- A cover for the pivot of cheap office scissors: it hides the metal head and spring, and gives fingers and paper nothing sharp to catch on.
- Heights are from the outer face of the upper blade, which turns under the cap and mustn't rub on it.
- It fastens to the pivot's head alone. The head is 8.7 mm across, with a square lower edge at 0.91 mm, a flat top at 1.71 mm and a 0.3 mm chamfer round the top.
- Under the head is a 6 mm collar, and a disc spring 8 mm across, 0.3 mm high at its outer edge and 0.41 mm at its hole.
- The handles stay at least 15 mm from the pivot axis.
- 500,000 a year, pushed on straight from above as the last step, with no glue or tool to turn.
- It must stay on when the scissors fall 1 m onto a hard floor.

Pushed on once and never removed, the cap can be a snap fit. Polypropylene suits it: cheap, and it flexes without cracking. It is injection moulded.

The bore is 8.6 mm, 0.1 mm tight on the head, so the cap doesn't rattle or spin loosely. Three lugs, each 30 degrees long and 0.3 mm deep, snap under the head's lower edge. Their backs would stand 0.03 mm into the head, so they draw the cap down until its roof sits on the flat top. That leaves the skirt 0.15 mm clear of the turning blade.

The lugs have a long lead-in below, for pushing on, and a 0.2 mm ramp behind, so that they strip off the mould's core without a moving part.

Outside, the cap is 10.5 mm across and 2.8 mm high, with a low dome, a rounded shoulder and 3 degrees of draft. The skirt is 0.95 mm thick at the rim and the roof 1.24 mm at its centre. Whether it stays on in a fall is to be tested.

The model, in FreeCAD:

```python
"""Cap. The skirt's rim lies on z = 0."""

import math
import FreeCAD as App
import Part
from FreeCAD import Vector

SPRING_H = 0.41
HEAD_D = 8.7
HEAD_H = 1.3
COLLAR_H = 0.5
CAP_D, CAP_R = 10.5, 0.7
CAP_H, CAP_DOME, CAP_DRAFT, RECESS_R = 2.8, 0.7, 3, 0.25
CAP_GAP = 0.15  # the cap clears the turning blade
CAP_BORE = HEAD_D - 0.1  # it grips the rim of the head
LUGS, LUG, LUG_ARC = 3, 0.3, 30  # count, depth, degrees round the bore
LUG_BACK, LUG_BITE = 0.2, 0.03  # the rise of the back, and how far it stands into the head

ORIGIN, AXIS = Vector(0, 0, 0), Vector(0, 0, 1)

outer, bore = CAP_D / 2, CAP_BORE / 2
catch, recess = SPRING_H + COLLAR_H - CAP_GAP + LUG_BITE, SPRING_H + HEAD_H - CAP_GAP
shoulder = (outer - math.tan(math.radians(CAP_DRAFT)) * (CAP_H - CAP_DOME), CAP_H - CAP_DOME)

# the dome is level at its top and runs down to the shoulder
dome_r = (shoulder[0] ** 2 + CAP_DOME**2) / (2 * CAP_DOME)
half = math.atan2(CAP_DOME, shoulder[0])
dome_mid = (dome_r * math.sin(half), CAP_H - dome_r * (1 - math.cos(half)))


def rims(shape, z):
    """The full circles of the shape at height z."""
    return [e for e in shape.Edges if len(e.Vertexes) == 1 and abs(e.Vertexes[0].Z - z) < 1e-5]


points = [(0, CAP_H), (0, recess), (bore, recess), (bore, 0), (outer, 0), shoulder]
points = [Vector(x, 0, z) for x, z in points]
dome = Part.Arc(points[-1], Vector(dome_mid[0], 0, dome_mid[1]), points[0]).toShape()
profile = Part.Wire(Part.makePolygon(points).Edges + [dome])
cap = Part.Face(profile).revolve(ORIGIN, AXIS, 360)
cap = cap.makeFillet(CAP_R, rims(cap, shoulder[1]))
cap = cap.makeFillet(RECESS_R, rims(cap, recess))

points = [(bore, 0), (bore, catch), (bore - LUG, catch - LUG_BACK), (bore, 0)]
profile = Part.makePolygon([Vector(x, 0, z) for x, z in points])
lug = Part.Face(profile).revolve(ORIGIN, AXIS, LUG_ARC)
for n in range(LUGS):
    cap = cap.fuse(lug.rotated(ORIGIN, AXIS, n * 360 / LUGS))

result = cap
Part.show(result)
```
